- Balances a camera and its lens in a motor-driven cage; one is fixed inside the top plate and one inside the bottom plate, behind the camera.
- Mass: at least 1.4 kg each.
- Room for each, with the camera slid fully back for a heavy lens: 38 mm along the lens, 140 mm across, and 54 mm from the plate inward. The camera's plugs then reach in between the two weights.
- The plate has two slots for M6 screws, 60 mm apart across the lens. The weight is shifted along them by up to 26 mm to trim the cage.
- A safety wire must hold the weight by an M5 screw in one end, 20 mm from the plate.
- The cage swings at up to 360°/s, outdoors.
- 24 a year.

The room rules out aluminium: filled completely, 38 × 140 × 54 mm would weigh only 0.78 kg. Steel reaches the mass in under two thirds of that volume, so the block is S235, 36 × 106 × 52 mm, and weighs 1.54 kg. It clears the camera, slid fully back, and its plugs by 2 mm, and leaves space at the ends for the wire.

It is squared up from bar on a mill, with 4 mm radii on the four edges that run square to the plate. Lead or tungsten would be smaller, but nothing here needs that.

Two M6 threads, 12 mm deep and 60 mm apart, draw it against the plate, so it is trimmed by loosening two screws from outside. The wire has an M5 thread of its own in the end face, 9 mm deep, and still holds if both M6 screws come out. Paint keeps off rust.

The part in build123d (millimetres):

```python
"""Weight."""

from build123d import *

THREADS = {2.5: (0.45, 2.05, 2.9, 5), 3: (0.5, 2.5, 3.4, 6), 4: (0.7, 3.3, 4.5, 7.5), 5: (0.8, 4.2, 5.5, 9.5), 6: (1, 5, 6.6, 11), 8: (1.25, 6.8, 9, 14)}
WEIGHT = (36, 106, 52)
WEIGHT_SCREW_PITCH = 60
WEIGHT_BOND_DROP = 20
DOWN = (Align.CENTER, Align.CENTER, Align.MAX)
Y = Vector(0, 1, 0)
Z = Vector(0, 0, 1)


def at(point, way=Z):
    """The place of a hole or screw whose mouth looks this way."""
    return Location(Plane(origin=point, z_dir=way))


def bore(d, depth):
    Cylinder(d / 2, depth, align=DOWN, mode=Mode.SUBTRACT)


def tap(m, depth):
    """A blind thread; the tap drill goes three pitches deeper."""
    bore(m, depth)
    bore(THREADS[m][1], depth + 3 * THREADS[m][0])


with BuildPart() as weight:
    with BuildSketch():
        RectangleRounded(*WEIGHT[:2], 4)
    extrude(amount=-WEIGHT[2])
    with GridLocations(0, WEIGHT_SCREW_PITCH, 1, 2):
        tap(6, 12)
    with Locations(at((0, WEIGHT[1] / 2, -WEIGHT_BOND_DROP), Y)):
        tap(5, 9)

result = weight.part
```
